The top of a small air-operated paint valve needs a closure that also limits how far the needle lifts, adjustable from 0 to 1.2 mm in steps of about 0.1. Measure down from the barrel's top face. An M18 x 1 thread runs 5.7 deep, a 16 mm cylinder begins at 7.4, and the shut piston's top lies at 12.0. A spring 10 mm in diameter stands on the piston and must give 40 N at a length of 12.6. Air at 5 bar enters from above through an M5 push-in fitting, must reach the piston, and may not leak past the closure. A lock ring 3 high sits on the barrel. Fitters adjust it on the machine, with thinner on their gloves. Quantity: 800 a year.

A screw with a fine thread does both jobs. On M18 x 1, a tenth of a turn moves the nose 0.1 mm, and the nose itself is the piston's stop. At the nominal setting it stands 0.6 above the shut piston.

The part is turned from 303 stainless bar, which cuts freely and stands thinner. Its nose is 15.9 in diameter, a close fit in the cylinder, with a groove 2.2 wide for an O-ring of 1.5 cord. The seal sits below the thread, so air never reaches it.

A pocket 11 wide and 12 deep holds the spring. With the 0.6 gap that makes the 12.6 the spring needs. The wall between pocket and groove is about 1.2.

One 5 mm hole runs through the middle, threaded for the fitting and open to the spring. The 20 mm head stays at least 1.4 clear of the lock ring, and a small cross hole takes a pin spanner when gloves slip.

The part in CadQuery (millimetres):

```python
"""Valve cap. The stroke screw: its nose stops the piston, a tenth of a turn is 0.1 of lift, from 0 to 1.2, and the lock ring keeps the setting.
z points up, and at the nominal setting the barrel's top face lies at z = 150."""

import cadquery as cq


class VALVE:
    stop = 138.6
    head = 155
    top = 160


GROOVE, SEALS = 2.2, {"Cap": 13.35}  # O-rings of 1.5 cord, by their bore as fitted
SPRING_POCKET = (11, 12)
CAP_THREAD = 145
CAP_OUT = [(7.45, VALVE.stop), (7.95, VALVE.stop + 0.5), (7.95, CAP_THREAD), (8.3, CAP_THREAD), (9, CAP_THREAD + 0.7), (9, VALVE.head),
           (10, VALVE.head), (10, VALVE.top - 0.5), (9.5, VALVE.top)]
CAP_GROOVE = (SEALS["Cap"] / 2, 139.8, GROOVE)
CAP_RELIEF = (8.2, VALVE.head - GROOVE, GROOVE)


def turned(profile):
    """(radius, z) from end to end, revolved about z."""
    points = [(0, profile[0][1]), *profile, (0, profile[-1][1])]
    return cq.Workplane("XZ").polyline(points).close().revolve(360, (0, 0), (0, 1))


def groove(r, z, width):
    return cq.Workplane("XZ").moveTo(r, z).rect(3, width, centered=False).revolve(360, (0, 0), (0, 1))


def spanner_hole(z):
    return cq.Workplane("XZ", origin=(0, 10, z)).circle(2 / 2).extrude(2.5)


def bore(d, depth):
    return cq.Workplane("XY", origin=(0, 0, VALVE.stop)).circle(d / 2).extrude(depth)


result = (
    turned(CAP_OUT)
    .cut(groove(*CAP_GROOVE))
    .cut(groove(*CAP_RELIEF))
    .cut(spanner_hole((VALVE.head + VALVE.top) / 2))
    .cut(bore(*SPRING_POCKET))
    .cut(bore(5, VALVE.top - VALVE.stop))
)
```
